We need the middle length of a robot's upper arm, joining the shoulder end to the elbow fork. Distances x run along the arm from the shoulder axis; y is up and z is across.

The shoulder end finishes at x = 62 with a Ø86 spigot 3 mm high, M6 threads at y ±37, z ±42, and a Ø5 dowel at y 41, z −27. The fork starts at x = 208.1 with a Ø86 recess whose floor, the seat, is at x = 211. It has M6 threads at y ±26, z ±13 and a Ø5 dowel at y 0, z 28. Both neighbours are 101 mm wide and 104 high at the joint.

A cable bundle 25 mm across runs through, leaving at z = −24. Allow 460 N m of bending. The fork is fitted first, on the bench. Yearly need: 1,500.

A hollow tube with two different bolted ends suits a gravity casting in A356-T6, with a core open at both ends.

The ends match their neighbours, but the middle needs less metal, so it narrows to about Ø93 outside and Ø81 inside. Its section modulus is π(93⁴ − 81⁴)/(32 × 93) = 33,500 mm³. 460 N m gives 14 MPa, far below the yield of 185. The 6 mm wall is there for stiffness and for casting.

The fork's four screws go in from inside, through the open lower end. That end closes last, so its own screws must come from outside. Four side pockets start behind a 10 mm flange and run about 37 mm in line with the screws, which lets an M6 × 20 screw enter sideways. Their floors, 35.5 mm off the middle, clear the heads by 1.5 mm.

At the fork end a 34 × 50 mm slot, set toward negative z, passes the cables.

The model, in CadQuery:

```python
"""Upper arm extension."""

from math import cos, radians, sin, tan
import cadquery as cq

DRAFT_ANGLE = 1.2
DRAFT = tan(radians(DRAFT_ANGLE))
STOCK = 1.5  # on cast faces that are machined
LEAD = 0.5  # lead-in chamfer
SPIGOT_PLAY = 0.08  # off the large spigots between castings
CLEARANCE = 6.6  # M6

LINK_HALF = 50.5
ROOT_END = 62
FORK_START = 208
EXTENSION_ROWS = [(54, 52.5, 55.5, 7), (72, 51, 54, 16), (90, 49, 50.6, 35), (108, 47.4, 48, 42), (126, 46.6, 46.8, 44),
                  (144, 46.5, 46.8, 44), (162, 47.2, 48, 43), (180, 48.8, 50.3, 38), (198, 50.8, 53.4, 21), (216, 52.8, 55.5, 6)]
ARM_SPIGOT_D, SPIGOT = 86, 3
ROOT_GRIP, FORK_GRIP = 10, 12  # thickness under the screw heads, without the spigot
BOLT_POCKET, BOLT_POCKET_FLOOR = [(72, 24), (120, 25.5), (108, 38), (72, 55)], 35.5
ROOT_DOWEL, FORK_DOWEL = (41, -27), (0, 28)


def polar(r, angle, about=(0, 0)):
    return about[0] + r * cos(radians(angle)), about[1] + r * sin(radians(angle))


def across(x):
    """A workplane across the arm; its x lies along Y and its y along Z."""
    return cq.Workplane("YZ", origin=(x, 0, 0))


def spun(profile, origin=(0, 0, 0)):
    """A profile (x, r) revolved about a line along X."""
    return cq.Workplane("XY", origin=origin).polyline(profile).close().revolve(360, (0, 0), (1, 0))


def ream(x, point, way, d, depth):
    """A dowel hole from the face at x, running along X in the direction way."""
    pilot = round(d - 0.2, 1)
    profile = [(-2, 0), (-2, d / 2 + 0.3), (0, d / 2 + 0.3), (0.3, d / 2), (depth, d / 2), (depth, pilot / 2),
               (depth + 1, pilot / 2), (depth + 1 + pilot / 2 * tan(radians(20)), 0)]
    return spun([(way * along, r) for along, r in profile], (x, *point))


def arm_section(x, high, wide, r):
    """A rounded section, drafted both ways from the parting plane."""
    centre = (high - wide * DRAFT - r * tan(radians((90 - DRAFT_ANGLE) / 2)), wide - r)
    (ax, ay), (mx, my), (bx, by) = [polar(r, angle, centre) for angle in (DRAFT_ANGLE, (DRAFT_ANGLE + 90) / 2, 90)]
    return (
        across(x)
        .moveTo(high, 0)
        .lineTo(ax, ay)
        .threePointArc((mx, my), (bx, by))
        .lineTo(-bx, by)
        .threePointArc((-mx, my), (-ax, ay))
        .lineTo(-high, 0)
        .lineTo(-ax, -ay)
        .threePointArc((-mx, -my), (-bx, -by))
        .lineTo(bx, -by)
        .threePointArc((mx, -my), (ax, -ay))
        .close()
        .val()
    )


def four_pockets(pocket):
    return pocket.mirror("XY", union=True).mirror("XZ", union=True)


# skin, with the spigot for the fork
skin = cq.Workplane(obj=cq.Solid.makeLoft([arm_section(*row) for row in EXTENSION_ROWS]))
envelope = cq.Workplane("XY", origin=(ROOT_END, 0, 0)).box(
    FORK_START - ROOT_END, 140, 2 * LINK_HALF, centered=(False, True, True)
)
spigot = across(FORK_START).circle((ARM_SPIGOT_D - SPIGOT_PLAY) / 2).extrude(SPIGOT).faces(">X").chamfer(LEAD)
extension = skin.intersect(envelope).union(spigot)

# the bolt pockets are cast, and then milled to size
x0, x1, y0, y1 = BOLT_POCKET[0][0] + STOCK, 112, 27, 70
rough_floor = BOLT_POCKET_FLOOR + STOCK
rough = (
    cq.Workplane("XY", origin=((x0 + x1) / 2, (y0 + y1) / 2, rough_floor))
    .rect(x1 - x0 - 1, y1 - y0 - 1)
    .workplane(offset=52 - rough_floor)
    .rect(x1 - x0, y1 - y0)
    .loft(ruled=True)
)
milled = (
    cq.Workplane("XY", origin=(0, 0, BOLT_POCKET_FLOOR))
    .polyline(BOLT_POCKET)
    .close()
    .extrude(17)
    .edges("|Z")
    .fillet(3)
)
extension = extension.cut(four_pockets(rough)).cut(four_pockets(milled))

# room inside
room = spun([(52, 0), (52, 36.5), (105, 36.5), (128, 40.5), (165, 40.5), (190, 43), (194.5, 39), (194.5, 0)])
extension = extension.cut(room)
for y, z in ((31, 17), (2, 32)):  # bays between the bolt pockets
    levels = [(ROOT_END + 5, 4), (ROOT_END + 10, 12), (92, 12), (112, 4)]
    sections = [across(x).rect(2 * y, 2 * z).offset2D(r).val() for x, r in levels]
    extension = extension.cut(cq.Workplane(obj=cq.Solid.makeLoft(sections, True)))

# cable slot between extension and fork
cable_slot = across(185).center(0, -13).rect(34, 50).extrude(FORK_START + 10 - 185).edges("|X").fillet(16)
extension = extension.cut(cable_slot)

# root joint: an H7 seat with its lead-in, screws and dowel
r = ARM_SPIGOT_D / 2
seat = spun([(-0.2, 0), (-0.2, r + LEAD + 0.2), (LEAD, r), (SPIGOT + 0.5, r), (SPIGOT + 0.5, 0)], (ROOT_END, 0, 0))
root_screws = across(ROOT_END).rarray(74, 84, 2, 2).circle(CLEARANCE / 2).extrude(ROOT_GRIP + 1)
extension = extension.cut(seat).cut(root_screws).cut(ream(ROOT_END, ROOT_DOWEL, 1, 5, 7))

# fork joint: screws with flat seats under their heads, and dowel
head_seat = FORK_START - FORK_GRIP
spot_faces = across(head_seat).rarray(52, 26, 2, 2).circle(6).extrude(-3)
fork_screws = across(head_seat - 1).rarray(52, 26, 2, 2).circle(CLEARANCE / 2).extrude(FORK_GRIP + SPIGOT + 1)
extension = extension.cut(spot_faces).cut(fork_screws).cut(ream(FORK_START + SPIGOT, FORK_DOWEL, -1, 5, 7))

result = extension
```
